At the tail of a rover's deck a small status display has to be read through the body and kept safe from fingers and grit. Its glass, 11.5 x 30 mm, lies 4.4 mm below the top of the frame on which this part rests; the frame is open for 13 x 31.5 mm round it and has M2.5 threads 40 mm apart, in line with the glass's long side and centred on it. The deck around is 2 mm thick, with an opening of 21.6 x 53.6 mm and 2.3 mm corners centred over the glass, and should run on without a step. The rover is used dry, indoors and out, and 2,000 are built a year.

The part must be clear enough for a lit display and tough enough for a school floor, so it is tinted polycarbonate: the display shines through while the wiring behind stays hidden. At 2 mm thick it lies flush with the deck.

A plate of 21 x 53 leaves a gap of 0.3 mm to the deck all round, rests on 4 mm of frame along each side of the frame's opening, and reaches 6.5 mm past each screw's centre. It is routed from sheet with 2 mm corners, since a laser would char polycarbonate's edges and leave them stressed, then drilled and countersunk so that the screw heads lie flush too.

A countersunk head wedges the hole open, and polycarbonate under lasting stress cracks. The M2.5 screws are therefore tightened only lightly, and the 2.9 mm holes keep their threads off the plastic.

The model, in build123d:

```python
"""Display window."""

from build123d import *

T = 2
M25_CLEAR = 2.9
CSK_D = 5.6  # ISO 10642 M2.5
WINDOW_L = 21
WINDOW_W = 53
WINDOW_SCREW_Y = 20


def window_outline(gap=0):
    with BuildSketch() as shape:
        RectangleRounded(WINDOW_L + 2 * gap, WINDOW_W + 2 * gap, 2 + gap)
    return shape.sketch


with BuildPart() as window:
    extrude(window_outline(), T)
    with Locations((0, -WINDOW_SCREW_Y, T), (0, WINDOW_SCREW_Y, T)):
        CounterSinkHole(M25_CLEAR / 2, CSK_D / 2, counter_sink_angle=90)

result = window.part
```
